A sprung pin locks the leg-spreading crank of a patient hoist. We need the housing that guides this pin and backs its spring.

Datum is the rear face of an upright 5 mm steel plate, to which the housing is fixed. The pin's axis is square to the plate. The pin is 21.8 across with a 25 mm long body, which at rest starts 37 behind the datum, at the face of the rocking pedal. It slides forward 5.5 mm. Behind it sits a coil spring, 20 outside and 23 long when fitted, pushing with up to 78 N. The housing must not touch the pedal.

The crank can load the pin's nose sideways with 0.6 kN, 46 mm behind the datum. There is free room for 20 mm round the axis, and up to 22 mm ahead of the datum. Floors are wet-cleaned. 3,000 a year.

Pin and spring share one axis, so a plain blind bore does both jobs. I turn it from S355 bar, which welds well to the plate.

The bore is 22, giving the pin 0.2 mm of clearance, and 46 deep. Its mouth stops 2 mm short of the pedal, so 23 mm of the pin's body is guided at rest. The rest of the depth is the spring's fitted length. The floor is flat and 3 thick, enough for 78 N.

Outside it is 28 across, leaving a 3 mm wall. The side load bends it at the plate: 0.6 kN × 46 mm = 28 N·m on 1,334 mm³, or 21 MPa. At 49 long it passes through the plate and stands out on both sides, so it can be welded all round. The mouth has a 0.5 mm chamfer outside. The bore is plugged when the weldment is powder-coated. That leaves its steel bare, and with 0.1 mm of gap a side, rust from the wet cleaning could seize the pin and leave the legs unlocked. So at assembly the bore gets a thin coat of water-resistant grease before the spring and the pin go in.

The model, in FreeCAD:

```python
"""Detent barrel. z = 0 is its mouth, 35 mm behind the datum; z points forward, toward the plate.
The bore is plugged for powder-coating, and gets a thin coat of water-resistant grease at assembly."""

import FreeCAD as App
import Part
from FreeCAD import Vector

EDGE = 0.5
HUB_D = 28
DETENT_L = 25
BARREL_BORE, BARREL_GAP, BARREL_FLOOR = 22, 2, 3
SPRING = dict(wire=2, outer=20, active_coils=4.5, free_length=30, fitted_length=23, ends="closed")
BARREL_DEPTH = DETENT_L + SPRING["fitted_length"] - BARREL_GAP

r, bore, length = HUB_D / 2, BARREL_BORE / 2, BARREL_DEPTH + BARREL_FLOOR

barrel = Part.makeCylinder(r, length)
mouth_edges = [e for e in barrel.Edges if e.BoundBox.ZMax < EDGE]
barrel = barrel.makeChamfer(EDGE, mouth_edges)

result = barrel.cut(Part.makeCylinder(bore, BARREL_DEPTH))
Part.show(result)
```
